A brigade's 65 mm hose coupling has to fit a cast water inlet. This part goes between them. Datum: the inlet's face, on the axis; z outward.

- Inlet: bore 80 mm, 16.1 mm deep. An 8 mm thick non-return insert lies at the bottom and must not back out. Seal: O-ring 75 x 3. Four M6 threads on a 99 mm circle; the flange face is 112 mm square.
- Coupling: G 2½ female thread, 20.4 mm long, then a recess 77 mm wide and 4 mm deep with a 3 mm flat gasket. Outside it is 98 mm across and 54 mm long.
- The coupling must come to a hard stop with its gasket squeezed by about a fifth. Grit must stay out of the thread.
- The inlet's screws should come out with the coupling on.
- 9.5 bar inside; hose pull of 300 N.
- Wet, outdoors. 200 a year.

Everything here is round but four holes, so I turn it from 6061 tube and anodise it. The nose is 8 mm long: with the 8 mm insert it leaves 0.1 mm in the bore, so the insert can't move.

The coupling stops on a shoulder at z 50. The threaded end reaches z 72, which leaves 2.4 mm for the 3 mm gasket, a squeeze of a fifth however hard someone tightens. A rebate 2.6 mm long round the shoulder takes an 81 x 3 ring that keeps grit out.

The flange is 10 mm thick, so 40 mm stays free in front of it. An M6 x 20 screw is 26 mm long with its head and comes out there. The body is 86 mm across, which clears those heads by 1.5 mm.

The weakest place is the relief behind the thread, 71.6 mm outside and 3.3 mm thick. At 9.5 bar it sees nearly 10 MPa round the pipe and about 4.5 MPa along it. The hose's pull adds little. Tightening adds more, because the thread pulls against the shoulder across this relief: 150 N m on the spanner makes about 10 kN, or 14 MPa. 6061-T6 yields at about 240 MPa, so it holds.

The model, in OpenSCAD:

```openscad
// Inlet adaptor.

$fn = 192;
eps = 0.01;

CLEAR_6 = 6.6;  // clearance hole
WATERWAY = 65;
NOSE_L = 8;
NOSE_D = 79.85;
GROOVE_D = 75.2;
GROOVE_W = 4;
INLET_PCD = 99;
G25_D = 75.18;

ADAPTOR_SEAT = 50;
ADAPTOR_END = 72;
DIRT_RING = [81, 2.6];
FLANGE_R = 56;
FLANGE_T = 10;

rebate = ADAPTOR_SEAT - DIRT_RING[1];

// The point at distance d from a on the way to b.
function toward(a, b, d) = a + d * (b - a) / norm(b - a);

function xy(p) = [p[0], p[1]];

// What is revolved about Z: corners [r, z], or [r, z, chamfer].
module half_section(corners) {
    n = len(corners);
    polygon([
        for (i = [0 : n - 1])
            let (p = corners[i],
                 before = corners[(i + n - 1) % n],
                 after = corners[(i + 1) % n])
            each len(p) == 2
                ? [p]
                : [for (other = [before, after]) toward(xy(p), xy(other), p[2])]
    ]);
}

// Corners of an O-ring's groove that begins at z.
function groove(z, outside = NOSE_D, root = GROOVE_D) = [
    [outside / 2, z],
    [root / 2, z],
    [root / 2, z + GROOVE_W],
    [outside / 2, z + GROOVE_W]
];

module adaptor() {
    difference() {
        rotate_extrude()
            half_section([
                [WATERWAY / 2, -NOSE_L, 0.5],
                [NOSE_D / 2, -NOSE_L, 0.5],
                each groove(-6),
                [NOSE_D / 2, 0],
                [FLANGE_R, 0, 0.5],
                [FLANGE_R, FLANGE_T, 0.5],
                [43, FLANGE_T],
                [43, rebate],
                [DIRT_RING[0] / 2, rebate],
                [DIRT_RING[0] / 2, ADAPTOR_SEAT],
                [35.8, ADAPTOR_SEAT],
                [35.8, ADAPTOR_SEAT + 4],
                [G25_D / 2, ADAPTOR_SEAT + 4, 1.5],
                [G25_D / 2, ADAPTOR_END, 1.5],
                [WATERWAY / 2, ADAPTOR_END, 0.5]
            ]);

        for (a = [45 : 90 : 315])
            rotate([0, 0, a])
                translate([INLET_PCD / 2, 0, -eps])
                    cylinder(d = CLEAR_6, h = FLANGE_T + 2 * eps);
    }
}

adaptor();
```
